Beside the knee drive of a walking exoskeleton, an 11 mm rubber-sheathed cable runs down a flat aluminium plate and needs a holder. Two M3 threaded holes lie in the plate, 18 mm apart along the cable's line, and take countersunk screws 10 mm long. The therapist must be able to press the cable in by hand, and to draw up to 100 mm of it through lengthwise when the thigh is set longer. In walking it must neither jump out nor chafe. Rental units get knocked against chairs and door frames. Quantity: 160 a year.

The screws sit on the cable's own line, so the clip stays narrow and the cable hides them. Their heads lie 5 mm above the plate and the cable's underside at 6.5 mm, so it never rubs on metal. Two wells, open through the cable channel, let the driver in.

The channel is 11 mm across, the cable's own size, and opens outward through a 7.2 mm mouth. Sheath and jaws give as the cable is pressed in, then hold it, while it can still be drawn lengthwise. The saddle is 34 mm long, which spreads the contact. Square edges at the channel's ends would chafe the sheath as the cable sways in walking or is drawn through, so the channel's edge is rounded at 1 mm at both ends.

PA12 is tough enough for jaws about 2 mm thick, and sintering forms channel, mouth and screw wells in one step without a mould. The body widens from 12 mm at the plate to 15 mm, and its outer corners are rounded at 7 mm to glance off obstacles.

The part in build123d (millimetres):

```python
"""Cable clip."""

import math
from functools import cache
from build123d import *

CUT = Mode.SUBTRACT
CLEAR = {2.5: 2.9, 3: 3.4, 4: 4.5, 5: 5.5, 6: 6.6, 8: 9}
LEG_CABLE_D = 11


def outline(*corners):
    """A face from its corners (x, y) or (x, y, radius)."""
    points, edges, ends = [Vector(c[0], c[1]) for c in corners], [], []
    for k, corner in enumerate(corners):
        p, radius = points[k], corner[2] if len(corner) > 2 else 0
        a, b = (points[k - 1] - p).normalized(), (points[(k + 1) % len(points)] - p).normalized()
        half = math.radians(a.get_angle(b)) / 2
        back = radius / math.tan(half)
        ends.append((p + a * back, p + (a + b).normalized() * (radius / math.sin(half) - radius) if radius else None, p + b * back))
    for (start, middle, end), following in zip(ends, ends[1:] + ends[:1]):
        if middle is not None:
            edges.append(Edge.make_three_point_arc(start, middle, end))
        if (following[0] - end).length > 1e-6:
            edges.append(Edge.make_line(end, following[0]))
    face = Face(Wire(edges))
    return face if face.normal_at().Z > 0 else -face


def pad(x0, x1, y0, y1, radius=0):
    return outline((x0, y0, radius), (x1, y0, radius), (x1, y1, radius), (x0, y1, radius))


def disc(d, x=0, y=0):
    return Pos(x, y) * Face(Wire.make_circle(d / 2))


def slab(faces, z0, z1, mode=Mode.ADD, plane=Plane.XY):
    """Extrudes a face, or several, from z0 to z1 over the plane."""
    faces = faces if isinstance(faces, list) else [faces]
    extrude([plane.offset(z0) * f for f in faces], z1 - z0, dir=plane.z_dir, mode=mode)


def spin(profile, places=(Location(),), mode=Mode.ADD):
    """Revolves a profile of (r, z) or (r, z, radius) about the Z of each place."""
    for place in places:
        revolve(place * (Plane.XZ * outline(*profile)), Axis.Z.located(place), mode=mode)


def spot(x, y, z, way=(0, 0, 1)):
    """A place on a face; its Z points out of the face."""
    return Location(Plane((x, y, z), x_dir=(0, 1, 0) if way[0] else (1, 0, 0), z_dir=way))


def spots(centres, z, way=1):
    return [spot(x, y, z, (0, 0, way)) for x, y in centres]


def bore(wall, places):
    spin([(0, wall[0][1]), *wall] + [(0, wall[-1][1])] * (wall[-1][0] > 0), places, CUT)


def sunk(d, depth):
    """Countersink for ISO 10642."""
    return [(1.12 * d, 0), (CLEAR[d] / 2, CLEAR[d] / 2 - 1.12 * d), (CLEAR[d] / 2, -depth)]


ALONG_Y = Plane((0, 0, 0), x_dir=(1, 0, 0), z_dir=(0, 1, 0))
CLIP_SCREWS = [(0, -9), (0, 9)]
CLIP_RISE = 12


@cache
def make_cable_clip():
    """A long saddle that the leg cable snaps into."""
    with BuildPart() as piece:
        slab(outline((-6, 0), (-8.5, -CLIP_RISE - 7, 7), (8.5, -CLIP_RISE - 7, 7), (6, 0)), -17, 17, plane=ALONG_Y)
        slab(disc(LEG_CABLE_D, 0, -CLIP_RISE), -18, 18, CUT, ALONG_Y)
        fillet(piece.edges().filter_by(GeomType.CIRCLE).sort_by(SortBy.RADIUS)[:2], 1)  # the channel's ends, over which the cable bends
        slab(pad(-3.6, 3.6, -30, -CLIP_RISE), -18, 18, CUT, ALONG_Y)
        bore([(3.36, 12)] + sunk(3, 5), spots(CLIP_SCREWS, 5))
    return piece.part


result = make_cable_clip()
```
